Two trailing casters carry the nose of an 8 kg robotic mower. This is their wheel.

It turns on a fixed 5 mm steel axle, 35 mm above the ground. The fork's cheeks are 26 mm apart at the axle and close in to 25.2 mm at the crown. The nearest part of the fork is 36.6 mm from the axle's centre. When somebody tips it up steeply by the tail, nearly the whole weight can come on the two casters: 39 N each. Otherwise it's about a third of that. It rolls at 0.42 m/s, some 115 rpm, and swivels on the spot whenever the mower turns, so it shouldn't cut into the turf. Mud, sand and wet clippings get everywhere, and nobody will oil it. 40,000 a year.

The axle's height sets the radius at 35 mm. A wide, rounded tread spares the turf when the caster swivels: 24 mm across, and falling 3 mm from the middle to each edge.

Polypropylene runs dry on a steel axle and doesn't mind water. Even if only 5 mm of the bore's length bears on the 5 mm axle, 39 N makes 1.6 MPa, so no bush is needed. The bore is 5.2 mm in the middle and opens to 5.5 mm at the ends, which gives the core pins their draft and leaves room for grit. The hub is 25.2 mm long, so it, not the rim, meets the cheeks.

The wheel is injection moulded and parts in its middle plane. A solid one would sink and cool slowly, so a 3 mm web joins hub and rim, with six ribs on each side.

CAD program (CadQuery, mm):

```python
"""Caster wheel."""

import math
import cadquery as cq

CORE_DRAFT = 0.6
CASTER_R = 35
CASTER_W = 24
FORK_Y = 13
AXLE_D = 5


def slope(degrees):
    return math.tan(math.radians(degrees))


def rib(a, b, root, tip, thick=1.6):
    """A drafted rib along X from a to b, that thick at its tip."""
    grow = 2 * abs(tip - root) * slope(CORE_DRAFT)
    return (
        cq.Workplane("XY", origin=((a + b) / 2, 0, root))
        .rect(b - a + grow, thick + grow)
        .workplane(offset=tip - root)
        .rect(b - a, thick)
        .loft(ruled=True)
    )


half, hub = CASTER_W / 2, FORK_Y - 0.4
side = [(CASTER_R - 5, half), (CASTER_R - 5.2, 1.5), (5.8, 1.5), (5.5, hub), (AXLE_D / 2 + 0.25, hub)]
wheel = (
    cq.Workplane("XZ")
    .moveTo(CASTER_R - 3, -half)
    .threePointArc((CASTER_R, 0), (CASTER_R - 3, half))
    .polyline([*side, (AXLE_D / 2 + 0.1, 0), *[(r, -z) for r, z in side[::-1]]], includeCurrent=True)
    .close()
    .revolve(360, (0, 0, 0), (0, 1, 0))
)
for way in (-1, 1):
    spoke = rib(5, CASTER_R - 4.5, 0, way * (half - 3))
    for i in range(6):
        wheel = wheel.union(spoke.rotate((0, 0, 0), (0, 0, 1), i * 60))

result = wheel
```
